The plate on top of a small press head holds two tooling pins and takes the upper stops. Datum: the piston rod's axis on the plate's underside; y is forward.

- Pins: 6 mm spigots at (±31, 45), with M5 nuts above; together they push up with 295 N.
- A block 50 mm wide lies beneath, from y = -15.5 to 41. Its M4 clearance holes are at (±9, 18) and (±9, 31), with screws from below, and its 3 mm dowels at (0, 17) and (0, 34).
- A 14 mm coupling neck comes up on the axis and floats sideways. Its 20 mm flange lies under the plate, in a pocket of the block, and lifts the plate with 76 N.
- Guide rods stand on the plate at (±32, 10), held by M4 screws from below.
- Stop pads, 16 mm across, at (±72, 37); 31 N each.
- Room: 191 mm wide up to y = 48, 100 mm wide up to y = 53.5. A moving plate lies behind y = -14.

Make 120 a year.

The pins must keep their place relative to the dowels, so I drill and ream all holes in one set-up from below, the side where the pins seat. Facing to 10 mm follows. The material is 6061, anodised.

The body is 82 mm wide and reaches y = 52, 1.5 mm inside the opening. At the rear it stays 0.5 mm off the moving plate. Two wings, 16 mm deep, carry the pads out to an overall width of 162 mm. A pad's 31 N acts 31 mm from the body and gives about 4 MPa. The inner corners have 6 mm radii for the cutter.

The pins lift with 295 N, 14 mm in front of the nearer screws. That bends the plate with only 3 MPa, so 10 mm is chosen for thread length and for seating the pins' spigots.

The coupling hole is 16 mm, which lets the neck float 1 mm each way and still keeps at least 1 mm of plate over the flange's edge. The rods' screw holes are 4.5 mm, so the rods can find their own line.

The model, in build123d:

```python
"""Head plate.

z = 0 is its underside. Here y runs backward, and the piston rod's axis is at y = AXIS_Y: the brief's y is AXIS_Y - y.
"""

from build123d import *

UP = (0, 0, 1)
DOWN = (0, 0, -1)
BACK = (0, 1, 0)
LEFT = (-1, 0, 0)
RIGHT = (1, 0, 0)
SIDES = (-1, 1)
CUT = Mode.SUBTRACT
CLEAR = {3: 3.4, 4: 4.5, 5: 5.5, 6: 6.6}
SMALL_DOWEL = 3
LEAD_IN = 0.4  # chamfer on the reamed seats
CARRIAGE_H = 16
AXIS_Y = -39
GUIDE_X = 32
GUIDE_Y = -49
SLIDE_T = 9
SLIDE_Y = -CARRIAGE_H - SLIDE_T
COUPLING_NECK = (14, 12)
HEAD_T = 10
HEAD_W = 82
HEAD_Y = -91
WING_W, HEAD_WING_Y, HEAD_REAR_Y = 162, (-84, -68), SLIDE_Y - 0.5
HEAD_SCREWS = [(s * 9, y) for s in SIDES for y in (-57, -70)]
HEAD_DOWELS = [(0, -56), (0, -73)]
PIN_X, PIN_Y = 31, -84
PIN_SPIGOT = 6


def at(point, way=UP, x=None):
    """A place whose z axis points that way."""
    return Location(Plane(point, x_dir=x or (BACK if way in (LEFT, RIGHT) else RIGHT), z_dir=way))


def mouths(way, points):
    """Places on a face that looks that way, for holes."""
    return Locations(*[at(p, way) for p in points])


def rod(d, z0, z1, mode=Mode.ADD):
    with Locations((0, 0, (z0 + z1) / 2)):
        Cylinder(d / 2, abs(z1 - z0), mode=mode)


def turned(*profile, mode=Mode.ADD):
    """A body of revolution about z, from (diameter, z) corners."""
    with BuildPart(mode=Mode.PRIVATE) as body:
        with BuildSketch(Plane.XZ):
            with BuildLine():
                Polyline([(d / 2, z) for d, z in profile], close=True)
            make_face()
        revolve(axis=Axis.Z)
    add(body.part, mode=mode)


def drilled(d, depth):
    rod(d, -depth, 0, CUT)


def reamed(d, depth):
    """An H7 seat with its lead-in."""
    turned((0, 0), (d + 2 * LEAD_IN, 0), (d, -LEAD_IN), (d, -depth), (0, -depth), mode=CUT)


def threaded(m, depth):
    """A thread right through, or into a passage."""
    drilled(m, depth)


with BuildPart() as plate:
    with BuildSketch() as plan:
        with Locations((0, (HEAD_Y + HEAD_REAR_Y) / 2)):
            Rectangle(HEAD_W, HEAD_REAR_Y - HEAD_Y)
        with Locations((0, sum(HEAD_WING_Y) / 2)):
            Rectangle(WING_W, HEAD_WING_Y[1] - HEAD_WING_Y[0])
        fillet([v for v in plan.vertices() if abs(v.X) < WING_W / 2 and HEAD_Y < v.Y < HEAD_REAR_Y], 6)
    extrude(amount=HEAD_T)
    for hole, size, spots in ((drilled, COUPLING_NECK[0] + 2, [(0, AXIS_Y)]), (threaded, 4, HEAD_SCREWS), (reamed, PIN_SPIGOT, [(s * PIN_X, PIN_Y) for s in SIDES]),
                              (drilled, CLEAR[4], [(s * GUIDE_X, GUIDE_Y) for s in SIDES]), (reamed, SMALL_DOWEL, HEAD_DOWELS)):
        with mouths(DOWN, [(x, y, 0) for x, y in spots]):
            hole(size, HEAD_T)

result = plate.part
```
